Liquid leaves a chemical circulation pump upwards through this tube. Heights are in mm above the pump's centreline.

- Bottom: permanent, leak-tight joint in the PTFE head. The socket is 23 mm across with its floor at 30; its sloping mouth runs from 43 to 53. The passage below is 16 mm.
- Top: a compression elbow for 19 x 16 mm tube. It grips 25 mm, weighs 0.18 kg and rises 25 mm above the tube's end. The whole must stay below 212.
- The elbow and the pipework on it bend the tube.
- The casing round it ends at 59. A level 20 mm guard crosses at 71.5, its axis 22 mm to one side. Handles reach 112, and a spanner must swing above them.
- 0.45 MPa up to 50 °C, 0.3 MPa up to 100 °C, 0.2 MPa up to 180 °C.
- Hot acids, peroxide mixtures and ultrapure water; no metal, rubber or filled plastic.
- 800 a year.

PFA stands these liquids and, unlike PTFE, melts well enough to be welded to the head. The tube is turned, with a 16 mm bore right through to match the passage and the customer's tube.

The root is 23.04 mm across, so it pushes into the 23 mm socket without a crevice, at least 13 mm deep. The bending moment is greatest at the weld. There the thick root has a section modulus of 921 mm³, where a plain 19 mm tube would have 335 mm³.

The root stays thick for 38 mm, which takes it 9 mm clear of the casing. It then tapers to 19 mm over 30 mm and passes the guard with 0.7 mm to spare.

At 119 mm long, the tube ends 149 mm above the centreline. The elbow's nut starts at 124 mm, above the handles, and the elbow's top is at 174 mm. In the 1.5 mm wall the pressure causes 0.45 x 8 / 1.5 = 2.4 MPa up to 50 °C, and 0.2 x 8 / 1.5 = 1.1 MPa at 180 °C.

CAD program (FreeCAD, mm):

```python
"""Outlet tube. z points up from its lower end, which stands on the socket's floor, 30 above the pump's centreline."""

import FreeCAD as App
import Part
from FreeCAD import Vector

PUSH = 0.04  # welded spigots are pushed in so much oversize, to leave no crevice
TUBE_D, TUBE_BORE, ROOT_D, ROOT_L, TAPER_L = 19, 16, 23, 38, 30
OUTLET_L = 119
length = OUTLET_L

root_r = (ROOT_D + PUSH) / 2
profile = Part.makePolygon([
    Vector(TUBE_BORE / 2, 0, 0),
    Vector(root_r, 0, 0),
    Vector(root_r, 0, ROOT_L),
    Vector(TUBE_D / 2, 0, ROOT_L + TAPER_L),
    Vector(TUBE_D / 2, 0, length),
    Vector(TUBE_BORE / 2, 0, length),
    Vector(TUBE_BORE / 2, 0, 0),
])
tube = Part.Face(profile).revolve(Vector(0, 0, 0), Vector(0, 0, 1), 360)

result = tube
Part.show(result)
```
